An air cylinder rocks this lever about 47° at every long feed of a tape feeder, and an operator must be able to do the same by thumb with less than 30 N. It turns on a fixed 5.95 mm pivot; with the horizontal pointing toward the reel, a 3.95 mm pin that joins the cylinder's link below it to the feed link above it stands 17 mm from the pivot, 68° below the horizontal, and a rivet with a 3.00 mm tail for the film-peeling link stands at 25 mm, 61° below. Both links run 0.2 mm from its faces, nothing may rise more than 11 mm above the pivot's boss, and by hand the pin needs 26 N on an effective arm of 15 mm, plus piston drag; 3,000 are needed a year.

The lever joins two drives and a thumb tab around one pivot. It is laser-cut from 1.5 mm stainless 304 and bent once, so it needs no tooling and no coating that a thumb would wear off.

- **Thumb tab:** centred about 24 mm from the pivot, so the effort is 26 × 15 / 24 = 16 N, which leaves 14 N for piston drag. It lies nearly along a radius, so the thumb pushes almost square to it.
- **Tab size:** 12.8 mm wide and 7.5 mm high from the sheet's underside, within the room above the boss. The bend's inside radius is one sheet thickness. A thumb is wider than the tab and presses on its corners and edges, and square corners and sharp laser-cut edges could cut it. The two free corners are therefore rounded to 2 mm in the blank, and the tab's edges are broken by 0.3 mm on both faces. With 30 N at the top edge, the root, less its broken edges, sees 30 × 6.75 / 4.7 = 43 MPa.
- **Pivot holes:** 6.00 mm and 4.00 mm, reamed for 0.05 mm of play.
- **Peel hole:** 3 mm, for the rivet's tail. At 25 mm radius it gives the peeling link a longer stroke than the feed.
- **Body:** flat, since links run close to both faces.

The model, in CadQuery:

```python
"""Manual lever."""

from math import cos, hypot, radians, sin, sqrt
import cadquery as cq

STRIP = 1.5


def polar(radius, angle):
    return radius * cos(radians(angle)), radius * sin(radians(angle))


LEVER_PIN, PEEL_RIVET = polar(17, -68), polar(25, -61)

# (x, y, corner radius)
corners = [
    (-7.5, -2, 6), (2, -19, 6), (11, -28, 4), (18, -22, 4), (8, -7, 6), (8, 3, 3), (17, 10, 3),
    (24, 20, 2), (19, 24, 0), (11, 14, 0), (7, 12.5, 2), (-8, 13, 1), (-5, 7, 3),
]

lever = cq.Workplane("XY").polyline([(x, y) for x, y, _ in corners]).close().extrude(STRIP)
for x, y, radius in corners:
    if radius:
        lever = lever.edges(cq.selectors.NearestToPointSelector((x, y, STRIP / 2))).fillet(radius)

# thumb tab, bent up with an inside radius of one thickness
bend = 2 * STRIP
tab = (
    cq.Workplane(cq.Plane(origin=(11, 14, 0), xDir=(-10, 8, 0), normal=(8, 10, 0)))
    .moveTo(0, 0)
    .threePointArc((bend * sqrt(0.5), bend * (1 - sqrt(0.5))), (bend, bend))
    .lineTo(bend, bend + 4.5)
    .lineTo(STRIP, bend + 4.5)
    .lineTo(STRIP, bend)
    .threePointArc((STRIP * sqrt(0.5), bend - STRIP * sqrt(0.5)), (0, STRIP))
    .close()
    .extrude(hypot(8, 10))
)
# for the thumb: free corners rounded, then the edges broken on both faces, round the corners and down the sides
tab = tab.faces(">Z").edges("<Y or >Y").fillet(2)
tab = tab.faces(">Z").edges("not(<Y or >Y)").chamfer(0.3)
lever = lever.union(tab)

for diameter, point in [(6, (0, 0)), (4, LEVER_PIN), (3, PEEL_RIVET)]:
    lever = lever.cut(cq.Workplane("XY").center(*point).circle(diameter / 2).extrude(STRIP))

result = lever
```
